The wrist of a palletizing robot hangs from the forearm's end and holds the tool's drive. Measured from the pivot axis (x forward, y up, z right), it straddles a barrel 170 mm wide and 152 mm across on 70 mm journals. The pivot's shaft comes in from the right, where four M6 at radius 46 hold its flange against a face at z = 138; a lock nut goes on its left end. The tool axis is vertical at x = 260. There a reducer with 184 mm spigot and 222 mm flange bolts on from below at y = −195 (twelve M8, radius 102), and a motor with 80 mm spigot stands at y = −118 (four M8, radius 84), its pinion in the reducer's oil. A levelling link's pin screws in at x = 340, y = 280, against a face at z = 195. A hose bracket with two M8 screws 36 mm apart sits at x = 425, y = −60. A cable clip's M6 post stands at x = 142, y = −114, z = −30, and a 4 mm notch in front, at the reducer's joint, marks the tool axis's zero. The tool and its load together weigh 180 kg; the link pulls 4.5 kN, doubled in a hard stop. Dusty hall, 400 a year.

Five seats in different directions have to stay true to each other, so I want one rigid piece. Ductile iron in a sand mould gives it, with the seats milled afterwards.

The drive sits in an upright pot. A floor 22 mm thick between motor and reducer centres the motor and closes the oil chamber below. The upper wall is mostly 14 mm thick round a 212 mm cup. Two threaded ports at the front lead into the oil chamber.

Two cheeks stand 180 mm apart, 5 mm clear of the barrel on each side. The left one is bored wider, to 90 mm, so that the pivot's nut and a socket can go in.

A horn 42 mm thick climbs from the pot to the link's pin, moving to the right as it rises. At y = 70 it is 158 mm deep. With 9 kN at the pin it sees 9 × 0.21 = 1.9 kN m, about 11 MPa. A small boss in front carries the hose bracket.

CAD program (FreeCAD, mm):

```python
"""Wrist housing."""

import math
import FreeCAD as App
import Part
from FreeCAD import Vector

TOOL_OUT = 260
FRONT_PIN = (340, 280)
DRAFT = 1.5
LEAD_IN = 1
COARSE = {3: 0.5, 4: 0.7, 5: 0.8, 6: 1, 8: 1.25, 10: 1.5, 12: 1.75, 16: 2, 20: 2.5, 24: 3}
NOTCH = (4, 10)
HORN_FACE = 195
WRIST_OUTLINE = [(0, 0, 74), (150, -150, 38), (270, -140, 44), (270, -70, 36)]
WRIST_HALVES = [(-90, 134), (60, 132), (180, 122), (330, 100)]
WRIST_GAP, WRIST_FACE = 90, 138
POT_R, POT_LOW, POT_TOP, POT_FLOOR, POT_IN, POT_CHAMBER = 126, -195, -24, -118, 106, -140
HORN_ROWS, HORN_T = [(-160, 140, 300, 82), (-50, 120, 332, 122), (70, 200, 358, 168), (200, 272, 378, 217), (FRONT_PIN[1], 300, 380, 225)], 42  # y, back, front, middle z
BRACKET_FACE, BRACKET_SCREWS = 425, [(-60, -18), (-60, 18)]
WRIST_PLUGS, WRIST_PLUG_SEAT, WRIST_PLUG_DEPTH = [(-143, -35), (-143, 35)], 112, 32
WRIST_BODY, WRIST_CASE_R, WRIST_CASE_N = 184, 102, 12
PIN_THREAD, PIN_PILOT, PIN_PILOT_L, PIN_DEPTH = 24, 32, 8, 39
PIVOT_BEARING = (50, 90, 21.75, 20, 17)
PIVOT_SEAL = (70, 90, 10)
SPACER_L = 24
WRIST_CONE = 70
WRIST_SHAFT_BOLT_R = 46
SMALL_BOLT, SMALL_BOLT_R, SMALL_SPIGOT = 8, 84, 80
WRIST_CLIP = (-118, 30)


def pos(x, y, z=0):
    return App.Placement(Vector(x, y, z), App.Rotation())


def polar(r, count, start, sweep=360):
    """Places on a circle about z."""
    return [App.Placement(Vector(), App.Rotation(Vector(0, 0, 1), start + k * sweep / count)) * pos(r, 0) for k in range(count)]


def placed(place, shape):
    return shape.transformed(place.toMatrix())


FLIP = App.Placement(Vector(), App.Rotation(Vector(1, 0, 0), 180))
SIDES = (App.Placement(), FLIP)  # z to the right, z to the left
POT = App.Placement(Vector(TOOL_OUT, 0, 0), App.Rotation(Vector(1, 0, 0), -90))  # the tool axis in the wrist, z up
FRONT = App.Placement(Vector(), App.Rotation(Vector(1, 1, 1), 120))  # x along y, y along z, z along x


def outline(circles, inset=0, z=0):
    """The wire of a belt laid round the circles."""
    rims = [(Vector(x, y, z), r - inset) for x, y, r in circles]
    if len(rims) == 1:
        return Part.Wire(Part.makeCircle(rims[0][1], rims[0][0]))
    normals = [math.atan2((q - p).y, (q - p).x) - math.acos((r - s) / (q - p).Length) for (p, r), (q, s) in zip(rims, rims[1:] + rims[:1])]
    on = lambda rim, a: rim[0] + Vector(math.cos(a), math.sin(a), 0) * rim[1]
    edges = []
    for k, rim in enumerate(rims):
        a, b = normals[k - 1], normals[k]
        sweep = (b - a) % math.tau if rim[1] > 0 else -((a - b) % math.tau)
        edges += [Part.Arc(on(rim, a), on(rim, a + sweep / 2), on(rim, b)).toShape(),
                  Part.LineSegment(on(rim, b), on(rims[(k + 1) % len(rims)], b)).toShape()]
    return Part.Wire(edges)


def drafted(circles, z0, z1, parting=None, edge=0, draft=DRAFT):
    """The outline from z0 to z1, widest at the parting (z0 if left out), with its far edges rounded."""
    parting = z0 if parting is None else parting
    levels = sorted({z0, z1, parting})
    body = Part.makeLoft([outline(circles, abs(z - parting) * math.tan(math.radians(draft)), z) for z in levels], True, True)
    if edge:
        ends = {z0, z1} - {parting}
        body = body.makeFillet(edge, [e for e in body.Edges if any(abs(e.CenterOfMass.z - z) < 0.01 for z in ends)])
    return body


def crowned(circles, halves, edge):
    """A limb with that side outline, whose half width flows through the rows (place, half)."""
    crown = [Vector(x, -600, half) for x, half in halves]
    curve = Part.BSplineCurve()
    curve.interpolate(crown)
    sides = Part.makePolygon([crown[-1], Vector(crown[-1].x, -600, -1), Vector(crown[0].x, -600, -1), crown[0]])
    profile = Part.Face(Part.Wire([curve.toShape()] + sides.Edges))
    limb = drafted(circles, 0, max(h for _, h in halves) + 10).common(profile.extrude(Vector(0, 1200, 0)))
    limb = limb.makeFillet(edge, [e for e in limb.Edges if min(v.Z for v in e.Vertexes) > 1])
    return limb.fuse(limb.mirror(Vector(), Vector(0, 0, 1))).removeSplitter()


def oblong(x0, x1, y0, y1, r):
    return [(x0 + r, y1 - r, r), (x0 + r, y0 + r, r), (x1 - r, y0 + r, r), (x1 - r, y1 - r, r)]


def turned(d, z0, z1, lead=0.5):
    """A cylinder along z, with both outer corners chamfered."""
    r = d / 2
    return spun((0, z0), (r - lead, z0), (r, z0 + lead), (r, z1 - lead), (r - lead, z1), (0, z1))


def spun(*points):
    """The polygon of (radius, z) revolved about z."""
    corners = [Vector(r, 0, z) for r, z in points]
    return Part.Face(Part.makePolygon(corners + corners[:1])).revolve(Vector(), Vector(0, 0, 1), 360)


def bore(*steps):
    """A stepped bore of (diameter, depth) down from the origin, with a lead-in at its mouth."""
    points, top = [(0, 0), (steps[0][0] / 2 + LEAD_IN, 0)], LEAD_IN
    for d, depth in steps:
        points, top = points + [(d / 2, -top), (d / 2, -depth)], depth
    return spun(*points, (0, -top))


def tapped(d, depth, pitch=None, drilled=0):
    """A blind thread down from the origin, with the tap drill's run-on below it."""
    pitch = pitch or COARSE[d]
    core, floor = round(d - pitch, 1) / 2, drilled or depth + 2 * pitch
    return spun((0, 0), (d / 2, 0), (d / 2, -depth), (core, -depth), (core, -floor), (0, -floor - core * math.tan(math.radians(20))))


def pin_socket():
    """The pilot and fine thread that hold a link pin."""
    return [bore((PIN_PILOT, PIN_PILOT_L + 1)), tapped(PIN_THREAD, PIN_DEPTH + 4, 2)]


def wrist_skin():
    skin = crowned(WRIST_OUTLINE, WRIST_HALVES, 14)
    parts = [placed(side, drafted([(0, 0, 63)], 116, WRIST_FACE, draft=5)) for side in SIDES]
    parts.append(placed(POT, spun(
        (0, POT_LOW), (POT_R, POT_LOW), (POT_R, POT_LOW + 22), (POT_R - 6, POT_LOW + 28), (POT_R - 6, POT_CHAMBER - 6), (POT_R, POT_CHAMBER),
        (POT_R, POT_FLOOR), (POT_R - 6, POT_FLOOR + 8), (POT_R - 6, POT_TOP - 4), (POT_R - 10, POT_TOP), (0, POT_TOP))))
    parts += [placed(POT * p, drafted([(0, 0, 11)], POT_FLOOR - 4, POT_TOP - 8, edge=5)) for p in polar(POT_R - 8, 2, -42, 168)]
    rows = []
    for y, back, front, z in HORN_ROWS:
        upright = App.Placement(Vector(0, y, 0), App.Rotation(Vector(1, 0, 0), 90))
        rows.append(placed(upright, outline(oblong(back, front, z - HORN_T / 2, z + HORN_T / 2, 14))))
    parts.append(Part.makeLoft(rows, True, False, False, 8))
    parts.append(drafted([(*FRONT_PIN, 45)], HORN_FACE, HORN_FACE + 58, edge=12))
    parts.append(placed(FRONT * pos(BRACKET_SCREWS[0][0], 0), drafted(oblong(-26, 26, -38, 38, 12), TOOL_OUT + POT_IN, BRACKET_FACE, draft=3)))
    for part in parts:
        skin = skin.fuse(part)
    return skin.removeSplitter()


def wrist_room():
    """The motor's cup, and the gap in which the upper arm swings."""
    room = placed(POT, turned(2 * POT_IN, POT_FLOOR + 4, 120, lead=6))
    room = room.fuse(placed(POT, turned(WRIST_BODY - 8, POT_LOW - 20, POT_CHAMBER, lead=2)))
    room = room.fuse(placed(POT * pos(*WRIST_CLIP), drafted([(0, 0, 12)], POT_FLOOR + 24, POT_FLOOR + 4, draft=5)))
    room = room.fuse(drafted([(190, 110, 10), (-110, 110, 10), (-110, -220, 10), (60, -220, 10), (90, -134, -20), (190, -104, 10)], -WRIST_GAP, WRIST_GAP, 0, 6))
    return room.removeSplitter()


WRIST_PORTS = [FRONT * pos(*at, TOOL_OUT + WRIST_PLUG_SEAT) for at in WRIST_PLUGS]
NUT_ROOM = WRIST_FACE - WRIST_CONE - 2 * SPACER_L  # a socket goes over the whole of the lock nut

cuts = [wrist_room()]

face = pos(0, 0, WRIST_FACE)
cuts.append(placed(face, bore((PIVOT_SEAL[0], 50))))
cuts += [placed(face * p, tapped(6, 14)) for p in polar(WRIST_SHAFT_BOLT_R, 4, 45)]
cuts.append(placed(FLIP * face, bore((PIVOT_BEARING[1], NUT_ROOM), (PIVOT_SEAL[0], 50))))

cuts += [placed(pos(*FRONT_PIN, HORN_FACE) * FLIP, tool) for tool in pin_socket()]

low = POT * pos(0, 0, POT_LOW) * FLIP
cuts.append(placed(low, bore((WRIST_BODY, POT_CHAMBER - POT_LOW - 4))))
cuts += [placed(low * p, tapped(8, 16)) for p in polar(WRIST_CASE_R, WRIST_CASE_N, 15)]
cuts.append(placed(POT * pos(POT_R, 0, POT_LOW), Part.makeCylinder(NOTCH[0] / 2, NOTCH[1])))

for port in WRIST_PORTS:
    cuts += [placed(port, Part.makeCylinder(11, 20)), placed(port, tapped(16, 14, 1.5, WRIST_PLUG_DEPTH))]

floor = POT * pos(0, 0, POT_FLOOR)
cuts.append(placed(floor, Part.makeCylinder(POT_IN - 10, 5)))
cuts.append(placed(floor, bore((SMALL_SPIGOT, POT_FLOOR - POT_CHAMBER + 1))))
cuts += [placed(floor * p, tapped(SMALL_BOLT, 15)) for p in polar(SMALL_BOLT_R, 4, 45)]

cuts += [placed(FRONT * pos(*at, BRACKET_FACE), tapped(8, 18)) for at in BRACKET_SCREWS]
cuts.append(placed(POT * pos(*WRIST_CLIP, POT_FLOOR + 4), tapped(6, 14)))

wrist = wrist_skin()
for tool in cuts:
    wrist = wrist.cut(tool)

result = wrist.removeSplitter()
Part.show(result)
```
